A white cover that closes the corner between a delivery robot's mast and its deck, and carries four push buttons. Datum: floor under the drive axle's middle; x left, y rearward, z up; mm.
- Mast foot: front at y −361 bowed to 450, corners 54, sides from x 162 splaying 3° toward the rear, leaning back 1.1°.
- A middle trim piece ends at x 125.
- Light line below: top at z 333, out to x 256, front at y −370 bowed to 890.
- The deck begins at y −239, inside x 252.
- Fixing: an upright 4 mm flange, front face y −240, with 4.5 holes at x 173 and 204, z 366, reached from behind.
- Buttons: 12 barrels at 18 pitch through a flat panel 74 × 18 × 1.5, centred at (306, −250, 339). They face outward, turned 26° rearward and 32° up; the row falls toward the rear, 62° from the panel's level line.
- Hands lean on it. Wiped daily. 40 a year, no injection moulds.

The cover wraps the mast's curved corner, passes over the light and runs down outside the deck. That shape has undercuts in several directions, so a vacuum-formed shell would not leave its mould in one piece. Sintered PA12 needs neither a mould nor supports, and it can be smoothed and painted.

The wall is 3 mm throughout. The front is a surface of revolution about the light's own centre, so the step between them stays even. Seams of 0.5 mm are left to the mast, the trim piece and the top of the light; the light's end has 1 mm.

The buttons need a flat seat, so one plane cuts the outer rear of the cheek, turned 26° to the rear and 32° up. It has four 12.4 mm holes, and the 3 mm wall lets the buttons' nuts clamp panel and cover together.

Two bosses, 11 mm across and 16 long, meet the flange. Their 3.3 mm holes take 4.2 mm tapping screws from behind, so no screw shows. Outside the deck the cover ends in a pointed ear.

CAD program (FreeCAD, mm):

```python
"""Left shoulder."""

import math
import FreeCAD as App
import Part
from FreeCAD import Vector

PILOT = {2.9: 2.3, 3.5: 2.7, 4.2: 3.3}  # for tapping screws
SEAM = 0.5  # between covers
WALL = 3  # of all plastic covers
CENTRE_HALF = 125
DECK = (254, (-330, 0, 66), (300, 950, 66))
FRONT_LIGHT = (256, -370, 890, 36)  # half width, front, bow, depth
SHOULDER_FACE = ((-100, 196), 299)  # centre and radius of its profile
SHOULDER_HALF, SHOULDER_TOP, SHOULDER_FOOT, SHOULDER_EDGE = 322, 435, 333, 9
FACET_AT, FACET_TURN, FACET_RISE = (300, -290, 375), 26, 32
EAR_FRONT, EAR_TIP, EAR_BACK, EAR_ROOT = (-305, 323), (-232, 270), (-203, 273), 345
SHOULDER_SCREWS = [(173, 366), (204, 366)]
PANEL_AT = (33, -43)
PANEL_LEAN = -62
BUTTON_D = 12
BUTTON_PITCH = 18
BUTTON_ROW = [(k - 1.5) * BUTTON_PITCH for k in range(4)]
MAST_HALF, MAST_NOSE, MAST_BOW, MAST_CORNER, MAST_BACK = 162, -361, 450, 54, -240
MAST_Z, MAST_TOP, MAST_LEAN, MAST_SPLAY = SHOULDER_FOOT + SEAM, 1064, 1.1, 3
X, Y, Z = Vector(1, 0, 0), Vector(0, 1, 0), Vector(0, 0, 1)


def sin(degrees):
    return math.sin(math.radians(degrees))


def cos(degrees):
    return math.cos(math.radians(degrees))


def tan(degrees):
    return math.tan(math.radians(degrees))


def block(x0, x1, y0, y1, z0, z1):
    return Part.makeBox(x1 - x0, y1 - y0, z1 - z0, Vector(x0, y0, z0))


def pegs(points, way, d, length):
    """Cylinders that start at the points and run the given way."""
    return [Part.makeCylinder(d / 2, length, point, way) for point in points]


def profile(corners, x0, x1):
    """A polygon in y and z that runs along x; a third number at a corner is its radius."""
    points = [Vector(x0, corner[0], corner[1]) for corner in corners]
    solid = Part.Face(Part.makePolygon(points + points[:1])).extrude(Vector(x1 - x0, 0, 0))
    for u, v, radius in (corner for corner in corners if len(corner) > 2):
        middle = Vector((x0 + x1) / 2, u, v)
        solid = solid.makeFillet(radius, [e for e in solid.Edges if e.CenterOfMass.distanceToPoint(middle) < 0.01])
    return solid


def bowed(half, front, rear, inset=0, z=0, splay=0):
    """A plan whose ends (y, radius of the bow, radius of the corners) are bowed; its sides splay toward the rear."""
    ends = []
    sides = []
    for way, (tip, bow, corner) in ((-1, front), (1, rear)):
        tip, corner = tip - way * inset, corner - inset
        sweep = math.degrees(math.asin((half - inset - corner) / (bow - inset - corner))) if bow else 0
        y = tip - way * (corner + (bow - inset - corner) * (1 - cos(sweep)))
        if sides:
            x = sides[0].x + (y - corner * sin(splay) - sides[0].y) * tan(splay) - corner * cos(splay)
        else:
            x = half - inset - corner
        last = 90 + way * splay
        arc = [Vector(x + corner * sin(a), y + way * corner * cos(a), z) for a in (sweep, (sweep + last) / 2, last)]
        other = [Vector(-p.x, p.y, z) for p in arc]
        middle = Part.Arc(arc[0], Vector(0, tip, z), other[0]) if bow else Part.LineSegment(arc[0], other[0])
        ends.append([Part.Arc(*arc).toShape(), middle.toShape(), Part.Arc(*other).toShape()])
        sides.append(arc[2])
    right = Part.LineSegment(*sides).toShape()
    left = Part.LineSegment(*[Vector(-p.x, p.y, z) for p in sides]).toShape()
    return Part.Face(Part.Wire([*ends[0], left, *ends[1][::-1], right]))


FACET_X = Vector(-sin(FACET_TURN), cos(FACET_TURN), 0)
FACET_Z = Vector(cos(FACET_TURN) * cos(FACET_RISE), sin(FACET_TURN) * cos(FACET_RISE), sin(FACET_RISE))
FACET = App.Placement(Vector(*FACET_AT), App.Rotation(FACET_X, FACET_Z.cross(FACET_X), FACET_Z, "ZXY"))
PANEL_PLANE = FACET * App.Placement(Vector(*PANEL_AT, 0), App.Rotation(Z, PANEL_LEAN))
BUTTONS = [PANEL_PLANE.multVec(Vector(u, 0, 0)) for u in BUTTON_ROW]


def shoulder_body(inset=0):
    """A sloping cheek beside the mast that ends in an ear."""
    centre, radius = SHOULDER_FACE
    low, far, knee = 240, -180, EAR_BACK[1] + 18
    bend = inset * math.tan(math.atan2(EAR_BACK[0] - MAST_BACK, EAR_ROOT - knee) / 2)
    circle = Part.Face(Part.Wire(Part.makeCircle(radius - inset, Vector(0, *centre), X)))
    body = circle.revolve(Vector(0, FRONT_LIGHT[1] + FRONT_LIGHT[2], 0), Z, 30)
    body = body.common(block(0, SHOULDER_HALF - inset, -450, far, low, SHOULDER_TOP - inset))
    beyond = block(-1000, 1000, -1000, 1000, -inset, 1000)
    body = body.cut(beyond.transformed(FACET.toMatrix())).removeSplitter().Solids[0]
    edges = [e for e in body.Edges if e.CenterOfMass.x > 1 and e.CenterOfMass.z > low + 1 and e.CenterOfMass.y < far - 1]
    body = body.makeFillet(SHOULDER_EDGE - inset, edges)
    back = [(EAR_BACK[0] - inset, low), (EAR_BACK[0] - inset, knee - bend), (MAST_BACK - inset, EAR_ROOT - bend), (MAST_BACK - inset, 500)]
    return body.cut(profile([(0, low), *back, (0, 500)], -400, 400))


def shoulder_shell(gap):
    part = shoulder_body().cut(shoulder_body(WALL))
    part = part.cut(profile([(-450, EAR_FRONT[1]), (*EAR_FRONT, 12), (*EAR_TIP, 6), (EAR_BACK[0] + 6, EAR_BACK[1] + 1), (EAR_BACK[0] + 6, 200), (-450, 200)], 0, 400))
    part = part.cut(block(0, FRONT_LIGHT[0] + 1, -450, 0, 200, SHOULDER_FOOT + SEAM))  # over the light line
    part = part.cut(block(0, DECK[0] - 2, MAST_BACK, 0, 200, SHOULDER_TOP))  # beside the deck
    feet = [Vector(x, MAST_BACK, z) for x, z in SHOULDER_SCREWS]
    part = part.fuse(pegs(feet, -Y, 11, 16)).removeSplitter()
    part = part.cut(pegs(feet, -Y, PILOT[4.2], 14))
    return part.cut(mast_body(-gap))


def plain_shoulder():
    # leaves the seam to the middle trim piece
    return shoulder_shell(SEAM).common(block(CENTRE_HALF + SEAM, 400, -500, 0, 200, 500))


def mast_body(inset=0):
    """The outside, or with an inset the room inside; it leans back a little."""
    low = MAST_Z - 30
    plan = bowed(MAST_HALF, (MAST_NOSE, MAST_BOW, MAST_CORNER), (MAST_BACK + 40, 0, 20), inset, low, MAST_SPLAY)
    plan = plan.rotated(Vector(0, MAST_NOSE, low), X, -MAST_LEAN)
    return plan.extrude(Vector(0, sin(MAST_LEAN), cos(MAST_LEAN)) * (MAST_TOP - low + 30))


part = plain_shoulder()
part = part.cut(pegs([point + FACET_Z for point in BUTTONS], -FACET_Z, BUTTON_D + 0.4, WALL + 2))

result = part.removeSplitter()
Part.show(result)
```
